Fingers reaching up into a drawer's handle pull this piece 6 mm forward to free two side locks. Measure from the midpoint between the two lock arms' pivots, 85 mm either side. Each arm has a slot 3.3 mm wide, 69 mm out, which lies 3 mm behind the pivots' line at rest and 3 mm ahead when pulled. The piece slides on a centred shelf, 126 mm wide, whose top is 2.1 mm above the 1.5 mm thick arms, and which ends 7.2 mm ahead of the line; the fingers come up in front of it. The ceiling is 3 mm above the shelf. From it hangs a 1.6 mm rib on the centre line, down to 1.4 mm above the shelf, with a stop 27.2 mm ahead; the rear wall is 20.3 mm behind. The lock springs resist with 7 N, but a hand may go on pulling with 50 N. It must not jam when pulled at one end. 2,000 a year, used dry.

Jamming is the main risk, because the piece is wide and people pull off centre. I guide it only on the central rib, in a groove 41.3 mm long with 0.1 mm of play a side. With friction at 0.2, it would take a pull 41.3 / (2 x 0.2) = 103 mm off centre to jam it; the fingers reach only 48 mm.

It is moulded in acetal, which slides dry. The plate is 2.5 mm thick, under the 3 mm of room. Two windows of 40 x 11.4 mm let the fingertips through, and they hook behind a bar 6.5 mm high and 2.4 mm thick. Pulled at one end, a single span may take all 50 N. It then sees 50 x 40 / 8 = 250 N mm, about 40 MPa, which acetal carries, as it yields at about 65 MPa.

Arms 8 mm wide reach out to 3 mm pins, which hang 4.15 mm and pass right through the lock arms' slots. At full travel the front edge meets the stop, so the hard pull goes there and not into the pins.

The model, in CadQuery:

```python
"""Release slider. It runs on one narrow rib, so that it cannot cock; the fingertips pass its windows and hook behind its bar.

The origin is on the centre line, 5.8 mm behind the line of the lock arms' pivots and 38 mm below the shelf's top; forward is -Y.
"""

import cadquery as cq

DRAFT = 1
ROOF_Z = 38
ROOF_Y = -13
SLIDER_Z = (ROOF_Z + 0.05, ROOF_Z + 2.55)
BOLT_Y = 10.2
RELEASE = 6
CRANK_X = 85
CRANK_R = 16
CRANK_Z = 34.4
PIN_D = 3
CRANK_Y = BOLT_Y - CRANK_R
SLIDER_X, SLIDER_Y, SLIDER_PIN = 48, (-27, 14.3), (CRANK_X - CRANK_R, CRANK_Y + RELEASE / 2)
BAR_Z = 34
RIB_W = 1.6
RIB_Z = 39.4


def rounded(x, y, radius):
    """A rectangle between limits, with round corners."""
    plan = cq.Sketch().push([(sum(x) / 2, sum(y) / 2)]).rect(x[1] - x[0], y[1] - y[0]).reset()
    return plan.vertices().fillet(radius).reset() if radius else plan


def drafted(plan, root, tip):
    """A plan drawn from the height of its root to that of its tip, narrowing by the draft."""
    solid = cq.Workplane("XY").placeSketch(plan).extrude(abs(tip - root), taper=DRAFT)
    if tip < root:
        solid = solid.mirror("XY")
    return solid.translate((0, 0, root))


(pin_x, pin_y), (under, top), (front, back) = SLIDER_PIN, SLIDER_Z, SLIDER_Y
ear_x, ear_front, ear_back = pin_x + 4, pin_y - 4, pin_y + 4

# the plate and its two ears, with the outer corners round
outline = [
    (-SLIDER_X, front),
    (SLIDER_X, front),
    (SLIDER_X, ear_front),
    (ear_x, ear_front),
    (ear_x, ear_back),
    (SLIDER_X, ear_back),
    (SLIDER_X, back),
    (-SLIDER_X, back),
    (-SLIDER_X, ear_back),
    (-ear_x, ear_back),
    (-ear_x, ear_front),
    (-SLIDER_X, ear_front),
    (-SLIDER_X, front),
]
plan = cq.Sketch().polygon(outline).vertices("<X or >X or <Y or >Y").fillet(1).reset()
slider = drafted(plan, top, under)

# windows for the fingertips
for x in ((4, SLIDER_X - 4), (4 - SLIDER_X, -4)):
    slider = slider.cut(drafted(rounded(x, (front + 2.6, ROOF_Y), 2), under, top))

# bar
slider = slider.union(
    drafted(rounded((0.1 - SLIDER_X, SLIDER_X - 0.1), (front + 0.1, front + 2.5), 1), under, BAR_Z)
)

# groove for the rib
slider = slider.cut(
    drafted(rounded((-RIB_W / 2 - 0.1, RIB_W / 2 + 0.1), (front - 1, back + 1), 0), top, RIB_Z - 0.2)
)

# drafted pins
pin_h = under - (CRANK_Z - 0.5)
pin = cq.Solid.makeCone(
    PIN_D / 2, PIN_D / 2 - pin_h * 0.01, pin_h, cq.Vector(0, 0, 0), cq.Vector(0, 0, -1)
)
for x in (pin_x, -pin_x):
    slider = slider.union(cq.Workplane(obj=pin.translate(cq.Vector(x, pin_y, under))))

result = slider
```
